The ripper of a grader model hangs on links at the back of the frame. This is the lower one, and it must also keep the ripper from twisting when a finger pushes an outer tooth with 3 N, 11.2 mm from the middle.

Datum: the frame pivot, y from the middle plane. There a 1.0 mm rivet runs right across between two brackets whose inner faces stand at y ±5.4. A radius of 2.3 mm round it is free. The ripper's two pivots are 7.15 mm away, with 1.0 mm rivets in slots 1.2 mm wide centred on y ±4.8 and 1.7 mm free round each. The link swings 46°, dry and freely; other parts hold the pose. Yellow, 20,000 a year.

Two separate arms would let the ripper skew, so I join them with a tube round the frame rivet. If the link takes all the twist, each arm sees 3 × 11.2 / 9.6 = 3.5 N, which puts 25 N·mm into the tube. At 2.8 mm outside and 1.05 mm inside that is only 6 MPa. The arms are the weaker part: where they leave the tube, 3.5 N at 6 mm puts 21 N·mm on a section 1.1 mm thick and 1.7 mm deep, which is 40 MPa. Nylon that has taken up moisture from the air yields near 45 MPa, so the arms bear a brief push, but with little to spare.

The tube is 10.7 mm long, which leaves 0.05 mm to each bracket. The arms are 1.1 mm thick, with 0.05 mm on each side in their slots, and end in eyes of 2.4 mm. All holes are 1.05 mm, so the link runs free on its rivets.

Nylon fills the thin eyes, runs dry on steel and is coloured through. The mould parts in the plane through both pivots, and two slides core the long bore and the eyes.

CAD program (CadQuery, mm):

```python
"""Lower link. Both arms on one tube, so that the ripper can't twist.

The origin is the middle of the frame pivot; x runs to the ripper's pivots, and z runs across the model, where the brief has y.
"""

import cadquery as cq
from math import dist, sqrt

SIDES = (-1, 1)  # right, left
PLAY = 0.05
RIVET_D, LEAF = 1.0, 1.1  # the shank fills its hole in bracket or fork; thickness of an eye
EYE_HOLE = RIVET_D + PLAY
FRAME_Y = 6.5
LOWER_PIVOT = (-20.2, 4.2)
LOWER_EAR = (-25.5, 9.0)
EYE_R = 1.2
LINK_Y = FRAME_Y - 1.5 * LEAF - PLAY
LOWER_LINK = (dist(LOWER_PIVOT, LOWER_EAR), 1.7, EYE_R)
CROSS_TUBE = 2.8  # joins the arms of the lower link


def make_link(length, depth, eye_r):
    neck = sqrt(eye_r**2 - (depth / 2) ** 2)  # where the bar meets the eye
    return (
        cq.Workplane("XY", origin=(0, 0, -LEAF / 2))
        .moveTo(neck, -depth / 2)
        .lineTo(length - neck, -depth / 2)
        .threePointArc((length + eye_r, 0), (length - neck, depth / 2))
        .lineTo(neck, depth / 2)
        .threePointArc((-eye_r, 0), (neck, -depth / 2))
        .close()
        .extrude(LEAF)
        .edges("|Z")
        .fillet(0.8)
        .faces("|Z")
        .edges()
        .fillet(0.15)
    )


arm, end = make_link(*LOWER_LINK), LINK_Y + LEAF / 2
base = cq.Workplane("XY", origin=(0, 0, -end))

link = base.circle(CROSS_TUBE / 2).extrude(2 * end)
for s in SIDES:
    link = link.union(arm.translate((0, 0, s * LINK_Y)))

holes = base.pushPoints([(0, 0), (LOWER_LINK[0], 0)]).circle(EYE_HOLE / 2).extrude(2 * end)

result = link.cut(holes)
```
